- Carries a belt-drive stepper, shaft down, above the floor of an instrument case.
- Datum: the floor's upper face and the motor's axis; x points along the belt.
- Motor: 42 mm square, 0.28 kg, pilot 22 mm, four M3 threads on a 31 mm square.
- Pulley: 16 mm across, filling the height from 6 to 22 mm. The belt's middle is at 17.5 mm, and 14.5 mm below the motor's face. The belt leaves toward +x.
- Floor: four slots 4.5 mm wide and 10.5 mm long in x, centred at x ±14, y ±36 mm. M4 screws enter from below; nothing can be held from above.
- The motor must move 3 mm each way in x to tension the belt.
- Case wall at x +33 mm.
- Belt pull: 63 N from the motor's 0.4 N m.
- Dry interior; 150 a year.

The motor's face must stand 17.5 + 14.5 = 32 mm above the floor, with the pulley beneath it and a free way out for the belt. A hat section does this in one piece: a top plate, two legs and two feet, open toward the belt.

The legs stand at y ±26 mm and are 46 mm long in x. The 63 N belt pull therefore acts in their plane, where 2 mm sheet is stiff. The 46 mm length also leaves 7 mm to the case wall at the end of the tensioning travel.

At 150 a year the piece is laser-cut from DC01 and folded four times, with no tool of its own. It is zinc-plated. The top has a 22.2 mm hole for the pilot and four 3.4 mm holes. The feet have 5.4 mm holes for M4 clinch nuts, because nobody can hold a loose nut there.

CAD program (build123d, mm):

```python
"""Motor bracket, drawn about the motor's axis; the floor's upper face is at z = 12."""

import math
from build123d import *

RIGHT = (1, 0, 0)
BACK = (0, 1, 0)
DOWN = (0, 0, -1)
UP = (0, 0, 1)
ON_BASE = (Align.CENTER, Align.CENTER, Align.MIN)
CUT = Mode.SUBTRACT
CLEAR = {2.5: 2.9, 3: 3.4, 4: 4.5, 6: 6.6}  # clearance holes for metric screws
THICK = 2
CLINCH_HOLE = {3: 4.2, 4: 5.4}  # for self-clinching nuts and standoffs; a stud takes its own diameter
FLOOR_Z = 10
INSIDE_Z = FLOOR_Z + THICK
STEPPER_W = 42
STEPPER_HOLES = 31
STEPPER_PILOT = 22
MOTOR_Z = 44
MOTOR_FOOT = (14, 36)


def on_z(z, points):
    return [(x, y, z) for x, y in points]


def facing(at, way):
    """The place at a point whose z axis points that way."""
    return Plane(at, z_dir=way).location


def outline(corners):
    """A sketch through corners (u, v), or (u, v, radius) where the corner is rounded."""
    points, stops = [Vector(c[0], c[1]) for c in corners], []
    for k, corner in enumerate(corners):
        here, radius = points[k], corner[2] if len(corner) > 2 else 0
        back, on = (points[k - 1] - here).normalized(), (points[(k + 1) % len(points)] - here).normalized()
        half = math.radians(back.get_angle(on)) / 2
        run = radius / math.tan(half)
        stops.append((here + back * run, here + (back + on).normalized() * (radius / math.sin(half) - radius), here + on * run) if radius else (here, None, here))
    edges = []
    for (start, middle, end), following in zip(stops, stops[1:] + stops[:1]):
        if middle is not None:
            edges.append(Edge.make_three_point_arc(start, middle, end))
        if (following[0] - end).length > 1e-6:
            edges.append(Edge.make_line(end, following[0]))
    return Face(Wire(edges))


def folded(line, t):
    """The section of a sheet that lies to the left of a line; a third number is a corner's inside radius."""
    points = [Vector(p[0], p[1]) for p in line]
    ways = [(b - a).normalized() for a, b in zip(points, points[1:])]
    near, far = [], []
    for corner, here, before, after in zip(line, points, ways[:1] + ways, ways + ways[-1:]):
        across = Vector(-before.Y - after.Y, before.X + after.X) * (t / (1 + before.dot(after)))
        turn, radius = before.cross(after).Z, corner[2] if len(corner) > 2 else t
        radii = (0, 0) if abs(turn) < 1e-9 else (radius + t, radius) if turn > 0 else (radius, radius + t)
        near.append((here.X, here.Y, radii[0]))
        far.append((here.X + across.X, here.Y + across.Y, radii[1]))
    return outline(near + far[::-1])


def prism(sketch, axis, start, end, mode=Mode.ADD):
    """Extrudes a sketch along x (drawn in y, z), y (in x, z) or z (in x, y)."""
    plane, way = {"x": (Plane.YZ.offset(start), RIGHT), "y": (Plane.XZ.offset(-start), BACK), "z": (Plane.XY.offset(start), UP)}[axis]
    extrude(plane * sketch, amount=end - start, dir=way, mode=mode)


def rods(points, way, d, length, mode=Mode.ADD):
    with Locations(*[facing(p, way) for p in points]):
        Cylinder(d / 2, length, align=ON_BASE, mode=mode)


def holes(points, way, d, depth):
    rods(points, way, d, depth, CUT)


STEPPER_SCREWS = [(x * STEPPER_HOLES / 2, y * STEPPER_HOLES / 2) for x in (-1, 1) for y in (-1, 1)]
MOTOR_FEET = [(x * MOTOR_FOOT[0], y * MOTOR_FOOT[1]) for x in (-1, 1) for y in (-1, 1)]

leg, toe, foot = STEPPER_W / 2 + 5, MOTOR_FOOT[1] + 8, INSIDE_Z + THICK
with BuildPart() as bracket:
    prism(folded([(toe, foot), (leg, foot), (leg, MOTOR_Z), (-leg, MOTOR_Z), (-leg, foot), (-toe, foot)], THICK), "x", -23, 23)
    holes([(0, 0, MOTOR_Z)], DOWN, STEPPER_PILOT + 0.2, THICK)
    holes(on_z(MOTOR_Z, STEPPER_SCREWS), DOWN, CLEAR[3], THICK)
    holes(on_z(INSIDE_Z, MOTOR_FEET), UP, CLINCH_HOLE[4], THICK)

result = bracket.part
```
